The waste bottle of a plate washer stands under 0.3 bar of vacuum, and this part closes it. With the mouth's centre as datum, the neck is 57 mm outside and 50.6 mm inside, stands 35.5 mm above a collar and narrows to 48.6 mm inside below it; its thread is 60 mm across, 5 mm pitch, two turns with 60 degree flanks, starting 29 mm below the mouth. A loose ring gasket, 58.6 x 49 x 2 mm, must stay in the part when it is unscrewed, and is squeezed to 1.7 mm. Two hose unions and a float switch, all M8 with nuts 12 mm across flats, pass through it; the float is 18 mm across and must enter the neck with them. Wet hands turn it. We need 1,500 a year, besides 4,500 closures for the same neck with two ports or none, and have no unscrewing moulds.

Without an unscrewing mould, the thread must be pulled off the core by force. Polypropylene allows that and stands the waste. I keep the thread low: 58.7 mm at its crest in a 60.2 mm bore, so the skirt stretches 2.6 percent. A bead of 57.5 mm under the roof strips off in the same way, and the gasket snaps in behind it.

The inside is 37 mm deep. Less the squeezed gasket, that leaves 35.3 mm, so the skirt ends 0.2 mm above the collar and the gasket bears first.

The roof is 3 mm thick. The three 8.2 mm holes lie 13.5 mm from the axis, at 35, 140 and 235 degrees, at least 19.9 mm apart, which gives the nuts room. The float then reaches out to 22.5 mm, inside the neck's 24.3 at its narrowest. The holes are drilled, so one mould serves all 6,000 closures.

Eighteen ribs give wet hands a grip.

The part in CadQuery (millimetres):

```python
"""Waste cap. z = 0 is the skirt's open end, and the bottle's mouth lies at z = 35.3.
NECK_TOP, THREAD_Z and CAP_Z are heights over the bottle's base."""

from math import cos, radians, sin, tan
import cadquery as cq

NECK_TOP = 272
THREAD_D = 60
THREAD_Z = 243
THREAD_PITCH = 5
THREAD_TURNS = 2
THREAD_CREST, THREAD_ANGLE, THREAD_PLAY = 1.3, 60, 0.1
CAP_H, CAP_D, CAP_TOP_D, CAP_BAND, CAP_T, CAP_RIBS, CAP_DIMPLE = 40, 66, 63, 20, 3, 18, (8, 0.5)
CAP_BORE, CAP_THREAD_D, CAP_BEAD_D = 60.2, 58.7, 57.5  # thread and bead are low enough to strip off the core
GASKET_T, GASKET_D, SQUEEZE = 2, (58.6, 49), 0.85  # it snaps in behind the bead
CAP_Z = NECK_TOP + GASKET_T * SQUEEZE + CAP_T - CAP_H
PORT_R = 13.5
WASTE_PORTS = {"sensor": 140, "air": 235, "inlet": 35}  # degrees round the cap
BARB_HOLE = 8.2


def spin(profile):
    """Revolves (radius, z) about z."""
    return cq.Workplane("XZ").polyline(profile).close().revolve(360, (0, 0, 0), (0, 1, 0))


def polar(r, angle):
    return r * cos(radians(angle)), r * sin(radians(angle))


def thread_turn(z, root, crest):
    """One turn of a trapezoidal thread between two diameters, with a drafted crest, from height z on the x axis."""
    half = THREAD_CREST / 2
    foot = half + abs(crest - root) / 2 * tan(radians(THREAD_ANGLE / 2))
    helix = cq.Wire.makeHelix(THREAD_PITCH, THREAD_PITCH, crest / 2, center=cq.Vector(0, 0, z))
    return (
        cq.Workplane("XZ")
        .polyline([(root / 2, z - foot), (crest / 2, z - half), (crest / 2 - 0.03, z + half), (root / 2, z + foot)])
        .close()
        .sweep(cq.Workplane(obj=helix), isFrenet=True)
    )


CAP_FLANK = (THREAD_D - CAP_THREAD_D) / 2 * tan(radians(THREAD_ANGLE / 2))  # the height over which the two threads' flanks meet
CAP_THREAD_Z = THREAD_Z - CAP_Z - THREAD_CREST - CAP_FLANK - THREAD_PLAY


def cap_outside():
    r, (dimple, deep) = CAP_D / 2, CAP_DIMPLE
    outside = spin([(0, 0), (r + 0.9, 0), (r + 0.85, 2), (r, 2.8), (r - 0.25, CAP_BAND), (r - 0.9, CAP_BAND + 0.8), (CAP_TOP_D / 2, CAP_H),
                    (dimple / 2, CAP_H), (dimple / 2 - 1.5, CAP_H - deep), (1.1, CAP_H - deep), (1, CAP_H), (0, CAP_H)])  # the gate's pip stands in a dimple
    outside = outside.faces(">Z").edges(cq.selectors.RadiusNthSelector(-1)).fillet(2.5)
    length = CAP_BAND - 4
    rib = cq.Solid.makeCone(1.9 / 2, 1.9 / 2 - length * tan(radians(1)), length)
    ribs = (
        cq.Workplane("XY", origin=(0, 0, 1))
        .polarArray(r - 0.1, 0, 360, CAP_RIBS)
        .eachpoint(lambda loc: rib.moved(loc))
    )
    return outside.union(ribs)


def cap_room():
    """The core: a thread, and under the roof a bead that keeps the gasket."""
    bore, bead, groove, roof = CAP_BORE / 2, CAP_BEAD_D / 2, GASKET_D[0] / 2 + 0.1, CAP_H - CAP_T
    under = roof - GASKET_T
    room = spin([(0, 0), (bore + 0.9, 0), (bore + 0.22, 0.8), (bore, CAP_BAND - 2), (groove + 0.2, CAP_BAND + 1), (groove, under - 2.4),
                 (bead + 0.02, under - 1.1), (bead, under - 0.7), (groove + 0.04, under), (groove, roof), (0, roof)])
    for k in range(THREAD_TURNS):
        room = room.cut(thread_turn(CAP_THREAD_Z + k * THREAD_PITCH, CAP_BORE + 1, CAP_THREAD_D))
    return room


ports = WASTE_PORTS.values()

result = (
    cap_outside()
    .cut(cap_room())
    .copyWorkplane(cq.Workplane("XY", origin=(0, 0, CAP_H)))
    .pushPoints([polar(PORT_R, angle) for angle in ports])
    .hole(BARB_HOLE)
)
```
